Design the rear end wall of a servo motor. All stations are behind the stator's rear face; the stator is a cross 192 over flats with arms 133 wide.

A round register of 184 stands 3 out of the stator, and an 11 mm pin stands 6 out at (86, 56). Four M8 x 120 socket screws there and at its quarter turns must reach 75 forward. Coil ends fill radius 56 to 87.5 up to station 31, with power leads behind them.

The bearing, 62 outside, sits at 41 to 57 against a 62 x 2 circlip in front. A cap, 92 across, presses it there with 6 kN through four M5 on a 79 circle. Side load is 0.8 kN.

Behind station 62 comes a housing with a 139 bore and a gasket, held by M5 at (-32, 70) and quarter turns. On top, an M20 x 1.5 connector at x = -30, station 15.5, seats 96.3 above the axis. One earth screw M4 inside, one 8 mm lead passage. Splash water. 5000 a year.

The wall has to hold a bearing, a connector and thirteen screws, so I die cast it in A380 and turn the fits.

The back wall is 5 thick. From it a hub reaches forward round the bearing, with eight ribs 9 high. The seat is a through bore of 62.01, so the bearing can be pressed in from behind. The circlip groove is 65 across: its shoulder is 1.5 deep, about 300 mm², and 6 kN gives 20 MPa.

The M8 heads sit in wells at station 45, which gives the screws their 75 of reach. The register recess is 3.5 deep for a 3 mm register, so the outer face seats.

A pilot of 138.9 and a raised land centre the housing and take its gasket. The connector stands on a D-shaped pad with a spot face, since the drafted wall alone would not be square to it. Bosses inside carry the M5 and M4 threads with cored leads.

CAD program (CadQuery, mm):

```python
"""Rear shield.

z = 0 is the stator's rear face; z runs to the rear, and y is up.
REAR_AT, REAR_BEARING_AT, REAR_CLIP_AT and POWER_AT count from the motor's front flange face, 99 further forward.
"""

from math import cos, radians, sin, sqrt, tan
import cadquery as cq

HALF = 96  # axis to each flat
ARM = 66.5  # half the width of a flat, between the bolt channels
ARM_R, CHANNEL_R = 8, 13
FRONT_LEN, REAR_LEN = 46, 62
SHEET_T, SHEETS = 0.5, 106
STACK = SHEET_T * SHEETS  # with its varnish; a sheet more or less brings each stack within 0.25 of it
REAR_AT = FRONT_LEN + STACK
DRAFT, CORE_DRAFT, RIB_DRAFT = 1, 1.5, 3
WALL, RIB_T, RIBS, CAST_R, ROOM_R = 5, 4, 8, 1.5, 2.5
REAR_ROOM = (ARM - WALL, 11)
STOCK = 0.6  # on faces that are machined
LEAD_IN = 0.5
REGISTER_D, REGISTER_PLAY, END_SHEETS = 184, 0.04, 6
REGISTER_H = SHEET_T * END_SHEETS
REGISTER_DEPTH = REGISTER_H + 0.5
TIE_AT, TIE_BOSS_R = (86, 56), 8.5
TIE_HOLE = 8.6
TIE_WELL = 13.6
TIE_SEAT = 45
PIN_D = 11
PIN_SEAT = 7
REAR_BEARING = (30, 62, 16, 40, 52, 9)  # 6206, locating
REAR_SEAT_D = REAR_BEARING[1] + 0.01
REAR_FLOOR = REAR_LEN - WALL
REAR_BEARING_AT = REAR_AT + REAR_FLOOR - REAR_BEARING[2]
REAR_CLIP_T, REAR_GROOVE_D, REAR_GROOVE_W, REAR_GROOVE_LAND = 2, 65, 2.15, 5  # DIN 472, 62 x 2
REAR_CLIP_AT = REAR_BEARING_AT - REAR_CLIP_T  # against the front wall of its groove
REAR_HUB_END = REAR_CLIP_AT - REAR_AT - REAR_GROOVE_LAND
PAD_R, PAD_H = 31, 1
LAND_D, LAND_H = 176, 0.5  # gasket face
REAR_HUB_D, REAR_RIB_H, BOSS_D, BOSS_H = 73, 9, 11.5, 11
GROMMET_AT, GROMMET_HOLE = (52, 21), 8
EARTH_AT = (-48, 48)
EARTH_D = 4
CAP_OD = 92
CAP_CIRCLE = 79
CAP_SEAT = REAR_LEN + LAND_H
PILOT_D = 139
PILOT_H = 4
PILOT_PLAY = 0.1
PILOT_T = 4
HOUSING_SCREW_AT = (-32, 70)
SCREW_D = 5
SCREW_TAP_DEPTH = 11
SCREW_DRILL_DEPTH = 13
POWER_X = -30
POWER_AT = 114.5
POWER_SEAT = HALF + 0.3
SEAT_D = 28
PORT_DEPTH = 15
BASE_THREAD = 20
TAP_DRILL = {3: 2.5, 4: 3.3, 5: 4.2, 8: 6.8, 12: 10.2}
DRILL_POINT = 140


def slope(angle):
    return tan(radians(angle))


def polar(radius, angle):
    return radius * cos(radians(angle)), radius * sin(radians(angle))


def ring_of(diameter, count, start=0):
    return [polar(diameter / 2, start + 360 * k / count) for k in range(count)]


def pinwheel(*corners):
    """The points of one quadrant, repeated at every quarter turn."""
    return [(x * c - y * s, x * s + y * c, *rest) for c, s in ((1, 0), (0, 1), (-1, 0), (0, -1)) for x, y, *rest in corners]


def outline(corners, z):
    """A closed wire with square corners; the third number of a corner is its radius."""
    arcs = []
    for k, (x, y, radius) in enumerate(corners):
        corner = cq.Vector(x, y, z)
        before, after = corners[k - 1], corners[(k + 1) % len(corners)]
        a = (cq.Vector(before[0], before[1], z) - corner).normalized() * radius
        b = (cq.Vector(after[0], after[1], z) - corner).normalized() * radius
        arcs.append(cq.Edge.makeThreePointArc(corner + a, corner + (a + b) * (1 - sqrt(0.5)), corner + b))
    edges = []
    for arc, following in zip(arcs, arcs[1:] + arcs[:1]):
        edges += [arc, cq.Edge.makeLine(arc.endPoint(), following.startPoint())]
    return cq.Wire.assembleEdges(edges)


def drafted(corners, z, height, angle):
    """A solid along z that narrows by a draft angle; corners gives its outline at an inset."""
    ends = [outline(corners(0), z), outline(corners(height * slope(angle)), z + height)]
    return cq.Workplane(obj=cq.Solid.makeLoft(ends, True))


def turned(corners):
    """An outline of (radius, z) corners, revolved about z."""
    return cq.Workplane("XZ").polyline(corners).close().revolve(360, (0, 0), (0, 1))


def placed(part, places, z):
    shape = part.val()
    return cq.Workplane("XY", origin=(0, 0, z)).pushPoints(places).eachpoint(lambda at: shape.moved(at), True)


def disc(diameter, z, height):
    return cq.Workplane("XY", origin=(0, 0, z)).circle(diameter / 2).extrude(height)


def drafted_discs(diameter, places, z, height, angle):
    """Round bosses or cores that narrow by a draft angle away from z."""
    r = diameter / 2
    end = r - abs(height) * slope(angle)
    return placed(turned([(0, 0), (r, 0), (end, height), (0, height)]), places, z)


def blind_hole(diameter, depth, drill, drill_depth):
    """A tapped or reamed hole that goes down from z = 0, and ends in the point of its drill."""
    point = drill / 2 / slope(DRILL_POINT / 2)
    return turned([
        (0, 0), (diameter / 2, 0), (diameter / 2, -depth),
        (drill / 2, -depth), (drill / 2, -drill_depth), (0, -drill_depth - point),
    ])


def seat(diameter, mouth, floor):
    """A bore from its mouth to its floor, with a lead-in."""
    r, lead = diameter / 2, LEAD_IN if floor > mouth else -LEAD_IN
    return turned([(0, mouth), (r + LEAD_IN, mouth), (r, mouth + lead), (r, floor), (0, floor)])


def body_corners(inset=0):
    flat, side = HALF - inset, ARM - inset
    return pinwheel((flat, side, ARM_R - inset), (side, side, CHANNEL_R + inset), (side, flat, ARM_R - inset))


def room_corners(inset=0):
    """The inside of a shield, which runs round the bosses of the tie screws."""
    side, hollow = REAR_ROOM[0] - inset, REAR_ROOM[1] + inset
    flat, corner = HALF - WALL - inset, ROOM_R - inset
    x, y = (v - TIE_BOSS_R - inset for v in TIE_AT)
    return pinwheel((flat, y, corner), (x, y, TIE_BOSS_R + inset), (x, side, corner), (side, side, hollow), (side, flat, corner))


def ribs():
    """Radial ribs from the bearing hub into the wall."""
    inner, outer = REAR_HUB_D / 2 - 2, HALF - 2
    narrowing = 2 * REAR_RIB_H * slope(RIB_DRAFT)
    rib = (
        cq.Workplane("XY")
        .rect(outer - inner, RIB_T)
        .workplane(offset=-REAR_RIB_H)
        .rect(outer - inner - narrowing, RIB_T - narrowing)
        .loft(ruled=True)
        .val()
    )
    return (
        cq.Workplane("XY", origin=(0, 0, REAR_FLOOR))
        .polarArray((inner + outer) / 2, 0, 360, RIBS)
        .eachpoint(lambda at: rib.moved(at), True)
    )


CENTRE = [(0, 0)]
TIE_SCREWS = pinwheel(TIE_AT)
CAP_SCREWS = ring_of(CAP_CIRCLE, 4, 45)
HOUSING_SCREWS = pinwheel(HOUSING_SCREW_AT)


def connector_pad():
    """The D-shaped pad under the power connector; it falls to the rear with the shield's draft."""
    middle = POWER_AT - REAR_AT + STOCK
    root = PAD_R + middle * slope(CORE_DRAFT)
    top = cq.Plane(origin=(POWER_X, HALF + PAD_H, -STOCK), xDir=(-1, 0, 0), normal=(0, *polar(1, DRAFT)))
    return (
        cq.Workplane(top)
        .moveTo(-PAD_R, middle)
        .lineTo(-root, -1)
        .lineTo(root, -1)
        .lineTo(PAD_R, middle)
        .threePointArc((0, middle + PAD_R - 0.8), (-PAD_R, middle))
        .close()
        .extrude(-3 * PAD_H)
    )


def rear_shield_casting():
    back, land, top = REAR_LEN - LAND_H, REAR_LEN + STOCK, CAP_SEAT + STOCK
    pilot, hub_h = PILOT_D / 2 + STOCK, REAR_FLOOR - REAR_HUB_END + STOCK
    casting = drafted(body_corners, -STOCK, back + STOCK, DRAFT).faces(">Z").edges().fillet(1.5)
    casting = casting.union(connector_pad())
    # gasket land, pilot and the seat of the bearing cap
    rear = turned([
        (0, back), (LAND_D / 2, back), (LAND_D / 2 - 0.2, land), (pilot, land), (pilot - 0.2, land + PILOT_H),
        (pilot - PILOT_T, land + PILOT_H), (pilot - PILOT_T - 0.5, REAR_LEN), (CAP_OD / 2 + 1, REAR_LEN), (CAP_OD / 2, top), (0, top),
    ])
    # the root of the pilot, third circle from the axis
    rear = rear.edges("%CIRCLE").edges(cq.selectors.RadiusNthSelector(2)).fillet(1)
    casting = casting.union(rear)
    # room for the coil ends and leads, bearing hub, ribs and bosses
    casting = (
        casting.cut(drafted(room_corners, -STOCK, REAR_FLOOR + STOCK, DRAFT))
        .union(drafted_discs(REAR_HUB_D, CENTRE, REAR_FLOOR, -hub_h, CORE_DRAFT))
        .union(ribs())
        .union(drafted_discs(BOSS_D, CAP_SCREWS, REAR_FLOOR, -BOSS_H, CORE_DRAFT))
        .union(drafted_discs(BOSS_D, [*HOUSING_SCREWS, EARTH_AT], REAR_FLOOR, -BOSS_H, RIB_DRAFT))
    )
    floors = cq.selectors.BoxSelector((-HALF, -HALF, REAR_FLOOR - 0.01), (HALF, HALF, REAR_FLOOR + 0.01))
    casting = casting.faces("|Z").faces(floors).edges().fillet(CAST_R)
    # cored tie screw holes
    well = back - TIE_SEAT
    return (
        casting
        .cut(drafted_discs(TIE_HOLE + 2 * TIE_SEAT * slope(DRAFT), TIE_SCREWS, -STOCK, TIE_SEAT + STOCK, DRAFT))
        .cut(drafted_discs(TIE_WELL + 2 * well * slope(CORE_DRAFT), TIE_SCREWS, back, -well, CORE_DRAFT))
    )


r, tip, beyond = (PILOT_D - PILOT_PLAY) / 2, REAR_LEN + PILOT_H, 2 * HALF

# stack face, register and pin seat
shield = (
    rear_shield_casting()
    .cut(cq.Workplane("XY").rect(3 * HALF, 3 * HALF).extrude(-HALF))
    .cut(seat(REGISTER_D + REGISTER_PLAY, 0, REGISTER_DEPTH))
    .cut(placed(seat(PIN_D, 0, PIN_SEAT), [TIE_AT], 0))
)

# both hub faces, the bearing seat and its circlip groove
shield = shield.cut(disc(REAR_HUB_D, REAR_HUB_END, -1)).cut(disc(CAP_OD + 4, CAP_SEAT, 1))
for mouth in (REAR_HUB_END, CAP_SEAT):
    shield = shield.cut(seat(REAR_SEAT_D, mouth, REAR_FLOOR))
shield = shield.cut(disc(REAR_GROOVE_D, REAR_CLIP_AT - REAR_AT, REAR_GROOVE_W))

# gasket land and pilot
shield = shield.cut(turned([
    (beyond, REAR_LEN), (beyond, tip + 1), (r - 2 * PILOT_T, tip + 1), (r - 2 * PILOT_T, tip), (r - LEAD_IN, tip), (r, tip - LEAD_IN), (r, REAR_LEN),
]))

# holes
screw_hole = blind_hole(SCREW_D, SCREW_TAP_DEPTH, TAP_DRILL[SCREW_D], SCREW_DRILL_DEPTH)
earth_hole = blind_hole(EARTH_D, SCREW_TAP_DEPTH, TAP_DRILL[EARTH_D], SCREW_DRILL_DEPTH).rotate((0, 0, 0), (1, 0, 0), 180)
shield = (
    shield.cut(disc(GROMMET_HOLE, REAR_LEN, -WALL).translate((*GROMMET_AT, 0)))
    .cut(placed(screw_hole, HOUSING_SCREWS, REAR_LEN))
    .cut(placed(screw_hole, CAP_SCREWS, CAP_SEAT))
    .cut(placed(earth_hole, [EARTH_AT], REAR_FLOOR - BOSS_H))
)

# the spot face and the tapped hole of the power connector
port = cq.Workplane("XZ", origin=(POWER_X, POWER_SEAT, POWER_AT - REAR_AT))
shield = shield.cut(port.circle(SEAT_D / 2).extrude(-WALL))
shield = shield.cut(port.circle(BASE_THREAD / 2).extrude(PORT_DEPTH))

result = shield
```
